Design the planet gear for the slow stage of a gearhead. There are three in each unit, so 3,000 a year.

It runs between a sun of 24 teeth and a ring of 72, both straight, module 0.6, 20 degrees, with its centre 14.4 mm from the main axis. Each mesh pushes with up to 250 N, so the pin carries 500 N. On the pin it turns at up to 225 rpm, in both directions.

The pin is 5 mm, hardened, with a needle cage 8 mm outside and 10 long, and no outer race. The carrier's window is 13 mm wide. A hardened washer, 10 mm across and 1 thick, goes on each side, and 0.2 mm of float must remain. Gear, cage and washers have to slide into the window together. For backlash, thin each tooth by 0.02 mm. Lubrication is grease for life.

The centre distance fixes 24 teeth. The needles run directly in the gear, so the bore must be as hard as a bearing race while the teeth keep a tough core. 16MnCr5, hobbed and case-hardened, gives both; the bore is then honed to 8 mm.

Each face has a recess 10.2 mm across and 0.5 deep. With a dab of grease it holds its washer, so that the set goes into the window as one. Half of each washer stands out, which leaves 13 - 2 × 0.5 - 0.2 = 11.8 mm for the gear. Between the recess floors there are 10.8 mm for the 10 mm cage.

The teeth keep the full 11.8 mm of width, and 250 N bends them with about 100 MPa. Under the 12.9 mm root circle the rim is 2.45 mm thick over the needles, and 1.35 mm beside the recesses.

CAD program (CadQuery, mm):

```python
"""Output planet."""

import math
import cadquery as cq

EDGE = 0.3                      # broken edges
MODULE, PRESSURE_ANGLE = 0.6, 20
THINNING = 0.02                     # of each tooth: 12 minutes of backlash at the output
RING_TEETH = 72
OUTPUT_SUN = 24
OUTPUT_PLANET = (RING_TEETH - OUTPUT_SUN) // 2
CAGE_D = 8
PLANET_WASHER, PLANET_FLOAT = (5.1, 10, 1), 0.2     # DIN 988
WASHER_RECESS = (10.2, 0.5)                         # in both faces of a planet: it carries its washers into the window
OUTPUT_WINDOW = (19, 13)
OUTPUT_PLANET_W = OUTPUT_WINDOW[1] - 2 * (PLANET_WASHER[2] - WASHER_RECESS[1]) - PLANET_FLOAT


def polar(r, degrees):
    return r * math.cos(math.radians(degrees)), r * math.sin(math.radians(degrees))


def tip_d(teeth):
    return MODULE * (teeth + 2)


def gap_half_angle(teeth, r):
    """Half the angle of the gap between two involute teeth, at radius r."""
    pitch_r, involute = MODULE * teeth / 2, lambda a: math.tan(a) - a
    base_r = pitch_r * math.cos(math.radians(PRESSURE_ANGLE))
    opening = involute(math.acos(min(base_r / r, 1))) - involute(math.radians(PRESSURE_ANGLE))
    return math.degrees((math.pi * MODULE / 2 + THINNING) / (2 * pitch_r) + opening)


def tooth_gaps(teeth, width):
    """All gaps of a gear. A tooth points along X."""
    pitch_r = MODULE * teeth / 2
    root, tip = pitch_r - 1.25 * MODULE, pitch_r + 1.15 * MODULE
    start = pitch_r * math.cos(math.radians(PRESSURE_ANGLE))
    middle = (2 * start + tip) / 3

    def at(r, side):
        return polar(r, side * gap_half_angle(teeth, r))

    gap = (
        cq.Workplane("XY")
        .moveTo(*at(root, -1))
        .lineTo(*at(start, -1))
        .threePointArc(at(middle, -1), at(tip, -1))
        .lineTo(*at(tip, 1))
        .threePointArc(at(middle, 1), at(start, 1))
        .lineTo(*at(root, 1))
        .close()
        .extrude(width, both=True)
        .val()
    )
    return (
        cq.Workplane("XY")
        .polarArray(0, 180 / teeth, 360, teeth)
        .eachpoint(lambda loc: gap.moved(loc))
    )


teeth = OUTPUT_PLANET
width = OUTPUT_PLANET_W

gear = (
    cq.Workplane("XY")
    .cylinder(width, tip_d(teeth) / 2)
    .edges("%CIRCLE").chamfer(EDGE)
    .faces(">Z").workplane().hole(*WASHER_RECESS)
    .faces("<Z").workplane().hole(*WASHER_RECESS)
    .faces(">Z").workplane().hole(CAGE_D)
    .edges(cq.selectors.RadiusNthSelector(0)).chamfer(EDGE)
    .cut(tooth_gaps(teeth, width))
)

result = gear
```
